Grippers bolt onto this piece at the end of a robot arm. It is mounted on the output of the last reducer.

Datum: the output's face and axis, with angles about the axis.
- Tool side to ISO 9409-1-31.5-4-M5: spigot 40 mm h8, recess 20 mm H7, four M5 threads on a 31.5 mm circle at 45°, and a 5 mm H7 pin hole at 90° on that circle. The tool's face lies 8 mm in front of the datum.
- Output: 36 mm diameter, standing 2 mm out of a fixed ring. It has four M4 threads on a 30 mm circle at -18, 18, 162 and 198°, and a slip hole for a 4 mm pin at 270°.
- Load: 3 kg, up to 50 mm from the tool face's centre; torque peaks of 12 N m.
- Tools are changed often, by many hands, in damp workshops.
- The turning gap behind needs shelter from splashes.
- The angular zero must be visible, against a mark at 105° on the fixed housing round the flange.
- 300 a year.

Frequent tool changes would wear aluminium threads and chip any coating, so the flange is bare stainless 303, turned from bar and drilled.

Only 8 mm lie between output and tool, so both sets of screws share that depth. Four M4 heads sink into counterbores 7.5 mm wide and 4.2 deep, just below the tool's face. At ±18° and opposite they clear the M5 threads at 45°. With 4 kN in each screw and a friction of 0.1, they hold 4 × 4,000 × 0.1 × 0.015 = 24 N m, twice the peak. A pressed 4 mm pin fixes the angle when the flange is refitted.

The spigot is 6.2 mm high. Behind it a skirt 52 mm across reaches 1.5 mm back over the output. It centres the flange on the 36 mm diameter and shelters the gap, 0.5 mm from the fixed ring. A V groove in its front marks zero. The mouths of the tool holes are countersunk 0.3 mm, so that burrs do not lift a tool.

The model, in CadQuery:

```python
"""Tool flange."""

import math
import cadquery as cq

FLANGE_REACH = 83
TOOL_TURNS = (-18, 18, 162, 198)
TOOL_DOWEL_TURN = 270
CUP_OUTPUT, CUP_LENGTH, CUP_OUTPUT_CIRCLE = 36, 25, 30
DOWEL_HOLE = 3.98
SMALL_BREAK = 0.3
J6_INPUT_AT = 50
TICK_TURN = 105
TOOL_D, TOOL_RECESS, TOOL_CIRCLE, TOOL_SPIGOT, TOOL_SKIRT = 40, 20, 31.5, 6.2, 52  # ISO 9409-1-31.5-4-M5
EDGE = 0.4
POINT = math.tan(math.radians(20))  # a carbide drill's point

J6_OUTPUT_AT = J6_INPUT_AT + CUP_LENGTH
TOOL_THICK = FLANGE_REACH - J6_OUTPUT_AT
TOOL_STEP, TOOL_SCREW_SEAT = TOOL_THICK - TOOL_SPIGOT, TOOL_THICK - 4.2


def circle(d, turns):
    """Points on a bolt circle at these angles."""
    return [(d / 2 * math.cos(math.radians(a)), d / 2 * math.sin(math.radians(a))) for a in turns]


def reamed(d, drill, depth):
    """A blind reamed hole that runs up from the origin, with the drill's point 1 mm deeper."""
    r, core = d / 2, drill / 2
    return (
        cq.Workplane("XZ")
        .polyline([
            (0, 0), (r, 0), (r, depth), (core, depth),
            (core, depth + 1), (0, depth + 1 + core * POINT),
        ])
        .close()
        .revolve(360, (0, 0), (0, 1))
    )


TOOL_SCREWS = circle(CUP_OUTPUT_CIRCLE, TOOL_TURNS)
TOOL_DOWEL = circle(CUP_OUTPUT_CIRCLE, [TOOL_DOWEL_TURN])[0]
TOOL_THREADS = circle(TOOL_CIRCLE, (45, 135, 225, 315))
TOOL_PIN = circle(TOOL_CIRCLE, [90])[0]

# the turned piece, with every proud corner chamfered
skirt, spigot = TOOL_SKIRT / 2, (TOOL_D - 0.02) / 2
output, bore, recess = CUP_OUTPUT / 2, 4, TOOL_RECESS / 2
recess_floor = TOOL_THICK - 4
flange = (
    cq.Workplane("XZ")
    .polyline([
        # outside
        (skirt - EDGE, -1.5), (skirt, -1.5 + EDGE),
        (skirt, TOOL_STEP - EDGE), (skirt - EDGE, TOOL_STEP),
        (spigot, TOOL_STEP),
        (spigot, TOOL_THICK - EDGE), (spigot - EDGE, TOOL_THICK),
        # inside
        (recess + EDGE, TOOL_THICK), (recess, TOOL_THICK - EDGE),
        (recess, recess_floor),
        (bore + EDGE, recess_floor), (bore, recess_floor - EDGE),
        (bore, EDGE), (bore + EDGE, 0),
        (output, 0),
        (output, -1.5 + EDGE), (output + EDGE, -1.5),
    ])
    .close()
    .revolve(360, (0, 0), (0, 1))
)

# tool screws
flange = (
    flange.faces(">Z").workplane(origin=(0, 0, TOOL_THICK))
    .pushPoints(TOOL_THREADS)
    .cskHole(5, 5 + 2 * SMALL_BREAK, 90, depth=TOOL_THICK + 0.5)
)

# counterbores and fixing screws
flange = (
    flange.faces(">Z").workplane(origin=(0, 0, TOOL_THICK))
    .pushPoints(TOOL_SCREWS)
    .cskHole(7.5, 7.5 + 2 * SMALL_BREAK, 90, depth=TOOL_THICK - TOOL_SCREW_SEAT)
)
flange = (
    flange.faces(">Z").workplane(origin=(0, 0, TOOL_THICK))
    .pushPoints(TOOL_SCREWS)
    .hole(4.5, depth=TOOL_THICK + 0.5)  # ISO 273
)

# tool pin
flange = flange.cut(reamed(5, 4.8, 5).mirror("XY").translate((*TOOL_PIN, TOOL_THICK)))
flange = flange.edges(
    cq.selectors.BoxSelector(
        (TOOL_PIN[0] - 3, TOOL_PIN[1] - 3, TOOL_THICK - 0.1),
        (TOOL_PIN[0] + 3, TOOL_PIN[1] + 3, TOOL_THICK + 0.1),
        boundingbox=True,
    )
).chamfer(SMALL_BREAK)

# zero mark: a V groove of 90 degrees
tick_start, tick_end = (TOOL_D + 7) / 2, (TOOL_SKIRT + 1) / 2
tick_length = tick_end - tick_start
tick_low, tick_high = 0.04, 2.1  # half widths at the floor and at the top
zero_mark = (
    cq.Workplane("XY", origin=((tick_start + tick_end) / 2, 0, TOOL_STEP - 0.4 + tick_low))
    .slot2D(tick_length + 2 * tick_low, 2 * tick_low)
    .workplane(offset=tick_high - tick_low)
    .slot2D(tick_length + 2 * tick_high, 2 * tick_high)
    .loft(ruled=True)
    .rotate((0, 0, 0), (0, 0, 1), TICK_TURN)
)
flange = flange.cut(zero_mark)

# dowel
flange = flange.cut(reamed(DOWEL_HOLE, 3.8, 4).translate((*TOOL_DOWEL, 0)))

result = flange
```
